Behind five louvres in the door of an outdoor control cabinet, a screen must keep out insects thicker than 1.5 mm and leave at least 6000 mm² open for air; 300 are needed a year. From the middle of the group, each louvre's opening is 178 mm long and 36 mm high, and they follow one another at 51 mm. To the left a window gasket comes as close as 87 mm from the middle, the other sides are free, the door's back is flat painted steel that should not be drilled, and rain can blow in as far as the screen.

Woven mesh frays and needs a frame, so I cut slots in a flat sheet. Stainless 304, 0.61 mm thick, needs no paint, which would clog them.

Each slot is 78 x 1.2 mm. Two rows of eight behind every louvre make 80 slots and 7490 mm² of opening.

The sheet is 200 x 290 mm and is bonded to the door. It laps the louvres by 25 mm at the top, the bottom and the right. To the left the gasket is in the way, so I shift the sheet 14 mm to the right, and its edge stops 1 mm short of the gasket. The last 3 mm of the openings there are not covered by metal. The bead of adhesive has to close that strip, and this needs a look at the first door.

The model, in build123d:

```python
"""Vent screen. It is bonded behind the louvres, beside the window's gasket; the origin is in the louvres' middle."""

from build123d import *

LOUVRE_PITCH = 51
LOUVRES = 5
SCREEN, SCREEN_OFF, SCREEN_SLOT, SCREEN_SLOTS = (200, 290, 0.61), 14, (78, 1.2), 8  # insect screen behind the louvres
CUT = Mode.SUBTRACT


def rounded(length, width, radius, centre=(0, 0), z=0, rim=0):
    """A rectangle with round corners; with rim, a frame of that width."""
    with BuildSketch(Plane.XY.offset(z)) as sketch:
        with Locations(centre):
            RectangleRounded(length, width, radius)
            if rim:
                RectangleRounded(length - 2 * rim, width - 2 * rim, max(radius - rim, 0.5), mode=CUT)
    return sketch.sketch


(width, height, t), (length, gap) = SCREEN, SCREEN_SLOT
with BuildPart() as part:
    with BuildSketch():
        add(rounded(width, height, 5, (SCREEN_OFF, 0)))
        with GridLocations(length + 4, LOUVRE_PITCH, 2, LOUVRES):
            with GridLocations(1, 2 * gap, 1, SCREEN_SLOTS):
                Rectangle(length, gap, mode=CUT)
    extrude(amount=-t)

result = part.part
```
